Behind a servo motor's resolver the housing is open. This part closes it to IP65, yet lets a service crank reach the shaft. Datum: the four pads on the housing where it seats; z rearward, y up.

- Housing section: 126 mm across, 80 mm flats; M8 heads pass outside at 45 degrees on a 130 mm circle.
- Gasket face 1.2 mm in front of the datum; gasket 1.5 mm thick.
- M5 x 20 screws at (-56, 33), (-33, -56), (56, -33) and (32.5, 52.6).
- Dowel bushes 8 mm across stand 2.8 mm proud of the datum round the first and third screws, tight in the housing.
- The gasket runs inside these four screws and the motor's four M6 tie screws at (-33, 56), (-56, -33), (33, -56) and (56, 33), whose heads lie in open notches of the housing and end 2.7 mm in front of the datum. At the top, a rib in the housing's opening takes two screws of the signal connector.
- Inside: a plug reaches z 7.2; a nut 24 mm across on the shaft reaches z 8.9.
- The shaft's 10 mm hexagon ends at z 21.3, and turns.
- Screwed cap: M30 x 1.5, 8 mm of thread; between thread and head, a 2 mm O-ring in a groove of 27.6 mm diameter, 3 mm wide. The cap's end is hollow, 22 mm across and 5 mm deep, to pass over the hexagon.
- 10,000 a year.

A shallow lid with a round boss does this. It is die-cast in A380, with a 3 mm floor.

The floor's inner face lies at z 8.3, clear of the plug. The nut reaches further, but it stands inside the threaded hole, which is wide enough for it. The boss, 36 mm across, rises to z 28.3. That covers the shaft's end by 7 mm and gives the cap its thread. The cap reaches 11 mm into the boss, and the floor of its hollow clears the shaft's end by 1 mm. The boss's mouth is bored 30.8 mm, which squeezes the O-ring's 2 mm cord into 1.6 mm.

Three screws sit on lugs in open corner notches, and the fourth in a round sunk hole. All heads seat at z 5.8, which leaves 14 mm of each screw below the datum.

The dowel holes are 8.3 mm, because the bushes already grip in the housing and two drilled castings differ slightly. Only the front face, the boss and the holes are machined. A low band along the top flat's front edge is cast in.

CAD program (CadQuery, mm):

```python
"""Cover. Here z runs to the rear from the motor's flange face; the datum, where the cover seats, lies at z = 174.7 (COVER_Z)."""

import math
import cadquery as cq

SIDE = 126
HALF = SIDE / 2
FLAT = 80
EDGE_R, ROOT_R = 3, 6.8
CHANNEL = 38.8  # the flanks lean in to this corner, so that an M8 head passes along the body with 0.3 to spare
HOUSING_END = 173.5
BACK_Z = 186
SEAM = 0.7  # chamfer on each side of a joint
STOCK = 0.5  # left on the castings for machining
QUARTERS = (0, 90, 180, 270)
WALL = 4
ROOM_R = 54.2
BAY_X = 35.2
BAY_Y = HALF - WALL
ROOM_CORNER_R = 2.5
CAST_R = 1.5
COVER_DRAFT = (1.5, 3)
TIE = (-33, 56)
NOTCH = 6.5  # from the screw's axis to the walls of its notch
LUG_SEAT_Z, LUG_NOTCH = 180.5, 5.7
SUNK_SCREW, SUNK_D = (32.5, 52.6), 9.8  # the fourth cover screw, clear of the signal connector
M5_CLEAR = 5.5
DOWEL_D = 8
DOWEL_IN = 4
DOWEL_DEPTH = DOWEL_IN + 0.3
DOWEL_CLEAR = DOWEL_D + 0.3  # a bush is tight in one casting, and the next slips over it
GASKET_GAP = 1.2
COVER_Z = HOUSING_END + GASKET_GAP
COVER_WALL = 3
BAND_W, BAND_L, BAND_H = 3, 72, 0.3  # raised along the front edge of the top flat
BOSS_D, BOSS_END = 36, 203
CAP_THREAD = 30
CAP_GROOVE_W = 3
CAP_SEAT_D = 30.8
SIGNAL = (19, 158.5, 10)
BASE_PITCH = 23.5
PAD_RIB_W = 6
PAD_RIB_Y = 54.3


def turned_by(point, angle):
    """A point of the cross section, turned about the shaft."""
    (x, y), a = point, math.radians(angle)
    return x * math.cos(a) - y * math.sin(a), x * math.sin(a) + y * math.cos(a)


def slope(length, angle):
    return length * math.tan(math.radians(angle))


TIES = [turned_by(TIE, a) for a in QUARTERS]
LUG_ANGLES = QUARTERS[1:]
LUGS = [turned_by((-TIE[0], TIE[1]), a) for a in LUG_ANGLES]
COVER_SCREWS = [*LUGS, SUNK_SCREW]


def outline(corners, z=0, plane="XY", inset=0):
    """A closed outline through (u, v) or (u, v, corner radius); an inset one runs counterclockwise and is rounded throughout."""
    sketch = cq.Workplane(plane, origin=(0, 0, z))
    for i, (u, v, *r) in enumerate(corners):
        go = sketch.lineTo if i else sketch.moveTo
        if not r:
            sketch = go(u, v)
            continue
        corner = cq.Vector(u, v)
        back = (cq.Vector(*corners[i - 1][:2]) - corner).normalized()
        on = (cq.Vector(*corners[(i + 1) % len(corners)][:2]) - corner).normalized()
        half = back.getAngle(on) / 2
        middle = (back + on).normalized()
        centre = corner + middle * (r[0] / math.sin(half))
        radius = r[0] - math.copysign(inset, on.cross(back).z)
        tip = centre - middle * (radius / math.sin(half))
        start = tip + back * (radius / math.tan(half))
        end = tip + on * (radius / math.tan(half))
        crest = centre - middle * radius
        sketch = go(start.x, start.y).threePointArc((crest.x, crest.y), (end.x, end.y))
    return sketch.close()


def turned(corners):
    """A round body, from half its section through (diameter, z) or (diameter, z, corner radius)."""
    return outline([(d / 2, *rest) for d, *rest in corners], plane="XZ").revolve(360, (0, 0), (0, 1))


def bore(steps):
    """The room inside a list of (diameter, z)."""
    return turned([(0, steps[0][1]), *steps, (0, steps[-1][1])])


def cored(d, z0, z1, draft):
    """A core pin that is d across at z0 and tapers toward z1."""
    return bore([(d, z0), (d - 2 * slope(abs(z1 - z0), draft), z1)])


def pins(pin, places):
    return cq.Workplane("XY").pushPoints(places).eachpoint(lambda loc: pin.val().moved(loc))


def cross():
    """The corners of the body's section."""
    quarter = [(CHANNEL, CHANNEL, ROOT_R), (FLAT / 2, HALF, EDGE_R), (-FLAT / 2, HALF, EDGE_R)]
    return [(*turned_by((x, y), angle), r) for angle in QUARTERS for x, y, r in quarter]


def room(bays, corner_r, side=BAY_X):
    """The mouth of a casting: a bay under each flat, given as the top one is, from right to left."""
    root = corner_r * math.sqrt(2) - side
    quarters = [[(side, root, ROOM_CORNER_R), *bay, (-side, root, ROOM_CORNER_R)] for bay in bays]
    return [(*turned_by((x, y), angle), r) for angle, corners in zip(QUARTERS, quarters) for x, y, r in corners]


def boss(place, reach, bay_x=BAY_X):
    """The corners of a bay that pass round a screw."""
    side, x, y = math.copysign(1, place[0]), abs(place[0]) - reach, place[1] - reach
    corners = [(side * bay_x, y, ROOM_CORNER_R), (side * x, y, reach - 2), (side * x, BAY_Y, ROOM_CORNER_R)]
    return corners[:: int(side)]


def pad_rib(connector, side):
    """The corners of a rib that takes two of a connector's screws."""
    right, left = (connector[0] + side * BASE_PITCH / 2 + k * PAD_RIB_W / 2 for k in (1, -1))
    return [(right, BAY_Y, ROOM_CORNER_R), (right, PAD_RIB_Y, CAST_R), (left, PAD_RIB_Y, CAST_R), (left, BAY_Y, ROOM_CORNER_R)]


def room_core(mouth, z0, z1, angle, r=1):
    """The core that forms a room from its mouth at z0 to its floor at z1."""
    ends = [outline(mouth, z0).val(), outline(mouth, z1, inset=slope(z1 - z0, angle)).val()]
    return cq.Workplane(obj=cq.Solid.makeLoft(ends, True)).faces(">Z").edges().fillet(r)


def corner_notch(place, half, z0, z1, draft):
    """The open corner in which a screw's head lies, from its seat at z0."""
    x, y = (c + math.copysign(2 * half, c) for c in place)
    width = 6 * half + 2 * slope(z1 - z0, draft)
    return (
        cq.Workplane("XY", origin=(x, y, z1))
        .sketch()
        .rect(width, width)
        .vertices()
        .fillet(half - 0.5)
        .finalize()
        .extrude(z0 - z1, taper=draft)
    )


COVER_PARTING = COVER_Z + SEAM
NOTCH_DRAFT = 3
COVER_DOWEL_DEPTH = DOWEL_DEPTH - GASKET_GAP


def rear_mouth():
    """The opening that housing, gasket and cover share."""
    tie, lug = boss(TIE, NOTCH + 2.8), boss((-TIE[0], TIE[1]), LUG_NOTCH + 1.8)
    return room([boss(SUNK_SCREW, SUNK_D / 2 + 2) + pad_rib(SIGNAL, -1) + tie] + [lug + tie] * 3, ROOM_R)


CAP_SEAT = [(CAP_SEAT_D + 0.8, BOSS_END), (CAP_SEAT_D, BOSS_END - 0.7), (CAP_SEAT_D, BOSS_END - CAP_GROOVE_W - 0.3)]
COVER_FLOOR_Z = BACK_Z - COVER_WALL

outer, inner = COVER_DRAFT
front, top = COVER_Z - STOCK, BOSS_END + STOCK

band = (
    cq.Workplane("XY", origin=(0, HALF + BAND_H - COVER_WALL / 2, COVER_PARTING))
    .sketch()
    .rect(BAND_L, COVER_WALL)
    .vertices()
    .fillet(1)
    .finalize()
    .extrude(BAND_W - SEAM, taper=outer)
)
root = BOSS_D + slope(top - BACK_Z, 1.2)
cap_boss = turned(
    [(0, BACK_Z - 1), (root + 8, BACK_Z - 1), (root + 8, BACK_Z), (root, BACK_Z, 2.5), (2 * BOSS_D - root, top), (0, top)]
)

cover = (
    outline(cross(), COVER_PARTING)
    .extrude(BACK_Z - COVER_PARTING, taper=outer)
    .faces(">Z")
    .edges()
    .fillet(1.5)
    .union(outline(cross(), COVER_PARTING).extrude(-SEAM, taper=45))
    .union(band)
    .cut(room_core(rear_mouth(), front, COVER_FLOOR_Z, inner))
    .union(cap_boss)
)
for place in LUGS:
    cover = cover.cut(corner_notch(place, LUG_NOTCH, LUG_SEAT_Z, BACK_Z, NOTCH_DRAFT))
cover = cover.cut(pins(bore([(SUNK_D + 0.5, BACK_Z), (SUNK_D - 0.1, LUG_SEAT_Z, 0.5)]), [SUNK_SCREW]))
cover = cover.cut(pins(cored(7.5, front, COVER_FLOOR_Z - 1, inner), TIES))  # pockets that thin the corners

cap_bore = bore(
    [(BOSS_D + 2, BOSS_END + 1), (BOSS_D + 2, BOSS_END), *CAP_SEAT, (CAP_THREAD, CAP_SEAT[-1][1]), (CAP_THREAD, COVER_FLOOR_Z - 1)]
)
dowel_hole = bore([(DOWEL_CLEAR + 0.6, COVER_Z), (DOWEL_CLEAR, COVER_Z + 0.3), (DOWEL_CLEAR, COVER_Z + COVER_DOWEL_DEPTH)])
cover = (
    cover.cut(cap_bore)
    .cut(pins(bore([(M5_CLEAR, COVER_Z), (M5_CLEAR, LUG_SEAT_Z)]), COVER_SCREWS))
    .cut(pins(dowel_hole, LUGS[::2]))
)

result = cover
```
